Under each outer limb of a transformer's core, a foot passes the weight to rubber pads on the tank's floor and finds a locating pin as 6.3 t of core and coils are lowered in unseen. Heights count from the floor and y from the limb's axis across the tank: two pads of 80 x 80 mm, 12 mm high under load, lie at y = ±150 mm with 15.5 kN on each; a 36 mm pin, tapering to 20 mm at its tip, stands at y = 290 mm under one foot and at -290 mm under the other, and needs 2 mm of float all round; at a height of 32 mm, the yoke bears through a liner over y = ±40 mm, and two clamps with 12 mm flanges take M16 x 30 bolts from above at y = ±205 mm. The oil reaches 95 °C, and 400 a year are needed.

The foot fills the 20 mm between the pads and the clamps, so a flat plate is enough: 160 x 660 mm of S235, laser cut, then drilled and painted against hot oil.

If the whole weight came down through the yoke, each half would act 130 mm inside its pad's middle, and the plate would bend with 15,500 × 130 / (160 × 20² / 6) = 189 MPa, which S235 still bears.

The bolts screw into the plate itself. Only 12 mm remain below it, and an M16 nut is 14.8 mm high; past the clamp's flange, 18 mm of each bolt engage.

A 40 mm hole gives the pin its 2 mm of float. Countersunk to 56 mm from below, it catches the 20 mm tip up to 18 mm off centre. Both ends have this hole although each foot meets one pin, so the same piece serves either side.

The model, in CadQuery:

```python
"""Core foot. Countersunk from below, to find a floor pin and to clear its weld. z = 0 is its underside, 12 mm above the tank's floor."""

import cadquery as cq

SIDES = (-1, 1)
FOOT = (160, 660, 20)
FLOOR_PIN_Y = 290
FOOT_HOLE, FOOT_SINK = 40, 56  # the pins are welded from a jig on the bolt holes in the tank's rim; the feet float 2 mm each way on them, so that the bolts of the tank's cover, which core and coils are bolted to, find those holes
CLAMP_HOLE_Y = 205

foot = (
    cq.Workplane("XY")
    .box(*FOOT, centered=(True, True, False))
    .edges("|Z")
    .fillet(10)
    .faces(">Z")
    .workplane(origin=(0, 0, 0))
    .pushPoints([(0, s * CLAMP_HOLE_Y) for s in SIDES])
    .hole(16)
    .faces("<Z")
    .workplane(origin=(0, 0, 0))
    .pushPoints([(0, s * FLOOR_PIN_Y) for s in SIDES])
    .cskHole(FOOT_HOLE, FOOT_SINK, 90)
)

result = foot
```
